This is the back half of an oval locket worn on a neck chain, and it carries every other piece; we need 10,000 a year at no more than 2 g each. Measured from its open edge, it meets a lid with an outline of 30 x 24.5 mm, and takes a soldered hoop of 29.2 x 23.7 mm outside that reaches 0.75 mm down inside. A hanging ring is soldered to one end, 0.65 mm below the edge, on a flat 1 mm tall, and a hinge plate sits on one long side from 0.77 mm down. A picture window's underside lies 2.53 mm below the edge at the centre and needs 0.65 mm free beneath it. Overall depth may be 4 mm. The chain can pull 25 N through the ring, and the outside rests on skin, so nickel is out.

Two grams over some 700 mm² of surface allows little more than 0.3 mm of brass: 700 x 0.3 x 0.0085 = 1.8 g. That is sheet, and the volume pays for a drawing die, so the body is drawn from C260, restruck and clipped, then silver plated. C260 holds no nickel, and the silver must go on over copper, since the usual undercoat is nickel.

The wall runs straight for 1.2 mm before it turns. The ring's flat ends 1.15 mm below the edge, so it lies wholly on straight wall. The hoop stands against it with 0.08 mm left for solder.

The corner is 0.9 mm outside and 0.6 mm inside, two thicknesses, which the sheet can follow. From there a shallow crown runs tangent to a depth of 3.6 mm. The floor is then 3.3 mm below the edge and leaves 0.77 mm under the window. The clipped edge is a plain 0.3 mm ledge for the lid to rest on.

The part in FreeCAD (millimetres):

```python
"""Body."""

import math
import FreeCAD as App
import Part
from FreeCAD import Vector

LENGTH, WIDTH, SHEET = 30, 24.5, 0.3
DEPTH = 3.6
WALL, CORNER_R = 1.2, 0.9  # the straight wall takes the whole of the ring's flat and the top 0.43 mm of the hinge plate


def crown_radius():
    """Of the dome, across the oval; it runs tangent into the corner radius."""
    flat, rise = WIDTH / 2 - CORNER_R, DEPTH - WALL
    return (flat**2 + rise**2 - CORNER_R**2) / (2 * (rise - CORNER_R))


def arc_point(centre, radius, angle):
    """On an arc in the XZ plane, at an angle from straight down."""
    return centre + Vector(math.sin(angle), 0, -math.cos(angle)) * radius


def dome(inset=0):
    """The solid form of a shell, inset from its outside."""
    crown_r, across = crown_radius(), WIDTH / 2 - inset
    slope = math.asin((WIDTH / 2 - CORNER_R) / (crown_r - CORNER_R))
    crown_centre = Vector(0, 0, crown_r - DEPTH)
    corner_centre = Vector(WIDTH / 2 - CORNER_R, 0, -WALL)

    bottom = Vector(0, 0, inset - DEPTH)
    top = Vector(0, 0, 0)
    rim = Vector(across, 0, 0)
    wall_end = Vector(across, 0, -WALL)
    blend = arc_point(crown_centre, crown_r - inset, slope)
    corner_mid = arc_point(corner_centre, CORNER_R - inset, (slope + math.pi / 2) / 2)
    crown_mid = arc_point(crown_centre, crown_r - inset, slope / 2)

    profile = Part.Wire([
        Part.LineSegment(bottom, top).toShape(),
        Part.LineSegment(top, rim).toShape(),
        Part.LineSegment(rim, wall_end).toShape(),
        Part.Arc(wall_end, corner_mid, blend).toShape(),
        Part.Arc(blend, crown_mid, bottom).toShape(),
    ])
    form = Part.Face(profile).revolve(Vector(0, 0, 0), Vector(0, 0, 1), 360)
    stretch = App.Matrix()
    stretch.A22 = (LENGTH / 2 - inset) / across
    return form.transformGeometry(stretch)


body = dome().cut(dome(SHEET))

result = body
Part.show(result)
```
